Two parallel posts stick out of a foot and carry a sliding head, which a fitter moves by hand and clamps.

From the foot's front face:
- The post stands in a 10 mm seat, 5 mm deep, with a 0.5 mm chamfer round its mouth, a 6.6 mm hole through its floor and room for an M6 cap head behind.
- The head is 75 mm long and has a 16 mm bore, slit on one post and open on one side on the other. Its near face is set anywhere from 15.5 to 44.5 mm off the foot.
- Worst load on one post: 188 N across it, 82 mm from the foot, plus a bending couple of 3.6 N m.
- The head goes on from the free end, and must slide smoothly after years in a humid packing hall.

We need 400 a year.

The surface has to slide bare and stay free of rust, so I use stainless 303, turned at both ends and ground to 15.96 mm. That leaves 0.04 mm in the 16 mm bore, little enough for a slit clamp to close.

The post stands 125 mm out of the foot, and is 129.5 mm long with its spigot. With the head right out its far face is at 119.5 mm, so the bore is still filled almost to the end. The last 7 mm taper to 8 mm and lead the head on.

At the root a 9.97 mm spigot, 4.5 mm long, centres the post. It is 0.5 mm short of the seat's floor, so the shoulder bears. An M6 thread, 14 mm deep, pulls it down. The load gives 15.4 + 3.6 = 19 N m, which is 49 MPa in the section around the tapped hole. Keeping the shoulder shut under it takes about 6.5 kN from the screw, which an M6 can give.

The part in CadQuery (millimetres):

```python
"""Post. Origin at its shoulder."""

import cadquery as cq

PITCH = {3: 0.5, 4: 0.7, 5: 0.8, 6: 1.0}
RUN_OUT = 3  # pitches of tap drill under a blind thread
LEAD = 0.5
POST_BORE, POST_PLAY, POST_L, POST_TIP_D, POST_TIP_L = 16, 0.04, 125, 8, 7
POST_SEAT, POST_SEAT_DEEP, POST_THREAD = 10, 5, 14
SPIGOT_PLAY, SPIGOT_SHORT = 0.03, 0.5  # of every spigot in its seat


def tap_drill(m):
    return round(m - PITCH[m], 2)


def drill_depth(m, thread):
    return thread + RUN_OUT * PITCH[m]


r, spigot, root = (POST_BORE - POST_PLAY) / 2, (POST_SEAT - SPIGOT_PLAY) / 2, SPIGOT_SHORT - POST_SEAT_DEEP
post = (
    cq.Workplane("XZ")
    .polyline([
        (0, root),
        (spigot - LEAD, root),
        (spigot, root + LEAD),
        (spigot, 0),
        (r, 0),
        (r, POST_L - POST_TIP_L),
        (POST_TIP_D / 2, POST_L),
        (0, POST_L),
    ])
    .close()
    .revolve(360, (0, 0, 0), (0, 1, 0))
    .faces("<Z")
    .workplane()
    .hole(6, POST_THREAD)
    .faces("<Z")
    .workplane()
    .hole(tap_drill(6), drill_depth(6, POST_THREAD))
)

result = post
```
